- Closes one end of a raised platform for workpieces on a cart, 270 mm deep from front to rear. Datum: the platform's front edge.
- Below: two uprights, one under the first 90 mm, the other under the last 45 mm.
- Above: a platform plate, held by M8 screws at 112.5 and 157.5 mm.
- Outer side: flat joining plates tie it to the uprights, M8 at 22.5, 67.5 and 112.5 mm from each end.
- Inner side: a 45 mm square rail butts on at each end; the front one has a bracket, with an M8 screw at 67.5 mm.
- All screws go into the cart's slot nuts, for 10 mm slots.
- Load: 400 N of blanks, at worst all at this end.
- 400 pieces yearly.

Screws arrive from three sides, all on the centre line of a 45 mm face. A 45 x 45 mm T-slot profile offers a slot on each of those lines, so nothing has to be drilled and the fitter can shift a plate by a millimetre. The piece is a 270 mm length, sawn square and anodised.

It lies on top of both uprights, so the weight goes down through metal and the joining plates only keep the corner square. The open stretch between uprights is 270 − 90 − 45 = 135 mm. With all 400 N in its middle the moment is 400 x 0.135 / 4 = 13.5 N m, and 13.5 / 6.9 cm³ gives about 2 MPa. A lower section would carry that too, but it would not meet the butting rails flush on top, where the platform plate has to lie flat across both.

The model, in build123d:

```python
"""Bridge end."""

import math
from build123d import *

G = 45  # profile grid
LEG_L, LONG_L, SIDE_L = 15 * G, 21 * G, 17 * G
SLOT_W = 10
SLOT_LIP = 4.5
SLOT_DEEP = 13.5
CORE_D = 6.8
STAND = (5 * G, 6 * G)
PLATFORM_H = 4 * G
BRIDGE_TOPS = 4
BRIDGE = (BRIDGE_TOPS * STAND[0], STAND[1])
AIR_POST_L, AIR_STUB_L = 9 * G, 3 * G
BEAM_L = 13 * G
PANEL = (10 * G, 6 * G)
PANEL_ARM = 60


def polar(r, angle):
    return r * math.cos(math.radians(angle)), r * math.sin(math.radians(angle))


def profile_section(cells):
    """Outline, voids and core holes of the T-slot profile, 45 x 45 or 90 x 45."""
    reach = (cells - 1) * G / 2
    cores = sorted({(-reach, 0), (reach, 0)})
    half = [(SLOT_W / 2 + 1.5, 0), (SLOT_W / 2, 1.5), (SLOT_W / 2, SLOT_LIP), (10.3, SLOT_LIP), (10.3, 10), (6.8, SLOT_DEEP)]
    slot = [(-u, v) for u, v in half] + half[::-1]
    corner = [(u + G / 2 - 2, 2 - v) for u, v in (polar(2, a) for a in (90, 60, 30, 0))]
    rim, voids = [], []
    for side in range(4):
        c, s = (round(v) for v in polar(1, 90 * side))
        along, out = ([x for x, _ in cores], G / 2) if side % 2 == 0 else ([0], G / 2 + reach)
        on_side = lambda points, shift: [((u + shift) * c - (v - out) * s, (u + shift) * s + (v - out) * c) for u, v in points]
        rim += [p for shift in along for p in on_side(slot, shift)] + on_side(corner, along[-1])
        voids.append(on_side([(12.5, 2.2), (20.3, 2.2), (20.3, 10), (12.5, 10)], along[-1]))
    if cells == 2:
        wall = [(10, -20.3), (10, -11.6), (14.5, -7), (14.5, 7), (10, 11.6), (10, 20.3)]
        voids.append(wall + [(-x, -y) for x, y in wall])
    return rim, voids, cores


def profile(cells, length):
    """A length along z about its middle, the wide side along x."""
    rim, voids, cores = profile_section(cells)
    with BuildPart() as bar:
        with BuildSketch():
            Polygon(*rim, align=None)
            for void in voids:
                Polygon(*void, align=None, mode=Mode.SUBTRACT)
            with Locations(*cores):
                Circle(CORE_D / 2, mode=Mode.SUBTRACT)
        extrude(amount=length / 2, both=True)
    return bar.part


PROFILES = {  # cells and length
    "Leg": (2, LEG_L), "Long rail": (1, LONG_L), "Side rail": (1, SIDE_L), "Plank": (2, LONG_L), "Arm plank": (2, LONG_L),
    "Bridge post": (2, PLATFORM_H - G), "Bridge rail": (1, BRIDGE[0] - 2 * G), "Bridge end": (1, BRIDGE[1]), "Short rail": (1, PLATFORM_H),
    "Panel rail": (1, PANEL[0]), "Panel arm": (1, 2 * PANEL_ARM), "Air post": (1, AIR_POST_L), "Air stub": (1, AIR_STUB_L), "Deck beam": (2, BEAM_L),
}

result = profile(*PROFILES['Bridge end'])
```
